Two clipper blades cross on this part, and it sets how closely they run. 200,000 a year; stored damp.

Heights are from the seat under its head:
- 0 to 0.4: wave washer, 6.4 bore, 12 outside, pressed flat with 50 N
- 0.4 to 2.9: lower blade, round 6.1 mm hole, swings through 30° at every cut
- 2.9 to 5.4: upper blade, 6.1 mm hole with two flats 5.05 apart
- 5.4 to 6.3: a thin guard with a 5.3 mm hole, turned by finger
- 6.3 to 11.3: M5 x 0.8 nylon-insert nut, its nylon at the top

The nut is set to 0.01 mm of end play on each tool, and cutting must not shift it. The side load between the blades reaches 700 N. There is 3 mm of height for a head before it stands out below the handles, and nothing should stick out above the nut.

The setting survives only if the moving blade can't drag the nut round. So the bolt is keyed to the upper blade by two flats 5 mm apart, and the lower blade turns on a round journal, 6 mm once plated.

The journal ends at 2.8 mm, just short of the upper blade, so its full round can't jam in the flatted hole. The flats end at 5.1 mm, below that blade's top, so the nut clamps the guard on the blade and not on a shoulder. The thread reaches 11.3 mm: through the nylon and level with the nut.

The 700 N makes only 700 / 26 = 27 MPa of shear across the flats. The head is 12 mm wide, to back the whole washer, and 2.4 mm high. Its slot lets a screwdriver hold the bolt while the nut is set.

It is cold headed from 23MnB4, with a rolled thread, then hardened to class 10.9 and nickel plated against damp.

CAD program (CadQuery, mm):

```python
"""Pivot bolt."""

import cadquery as cq

BOLT_D = 5
BOLT_L = 11.3
TIP_CHAMFER, CUP_D, CUP_H = 0.4, 3, 0.4
JOURNAL_D, JOURNAL_L, FLATS, FLATS_L = 5.99, 2.8, 5, 2.3  # the journal is 6 once plated
HEAD_D, HEAD_H, HEAD_R, SLOT_W, SLOT_H = 12, 2.4, 0.8, 1.2, 1.2
BASE = (True, True, False)

head = (
    cq.Workplane("XY", origin=(0, 0, -HEAD_H))
    .circle(HEAD_D / 2)
    .extrude(HEAD_H)
    .faces("<Z")
    .edges()
    .fillet(HEAD_R)
)
slot = cq.Workplane("XY", origin=(0, 0, -HEAD_H)).box(HEAD_D, SLOT_W, SLOT_H, centered=BASE)

journal = cq.Workplane("XY").circle(JOURNAL_D / 2).extrude(JOURNAL_L)
flats = (
    cq.Workplane("XY", origin=(0, 0, JOURNAL_L))
    .circle(JOURNAL_D / 2)
    .extrude(FLATS_L)
    .intersect(
        cq.Workplane("XY", origin=(0, 0, JOURNAL_L))
        .box(2 * JOURNAL_D, FLATS, FLATS_L, centered=BASE)
    )
)

tip = (
    cq.Workplane("XY", origin=(0, 0, JOURNAL_L + FLATS_L))
    .circle(BOLT_D / 2)
    .extrude(BOLT_L - JOURNAL_L - FLATS_L)
    .faces(">Z")
    .edges()
    .chamfer(TIP_CHAMFER)
)
# the cupped end
cup = cq.Workplane(
    obj=cq.Solid.makeCone(CUP_D / 4, CUP_D / 2, CUP_H, pnt=cq.Vector(0, 0, BOLT_L - CUP_H))
)

result = head.cut(slot).union(journal).union(flats).union(tip).cut(cup)
```
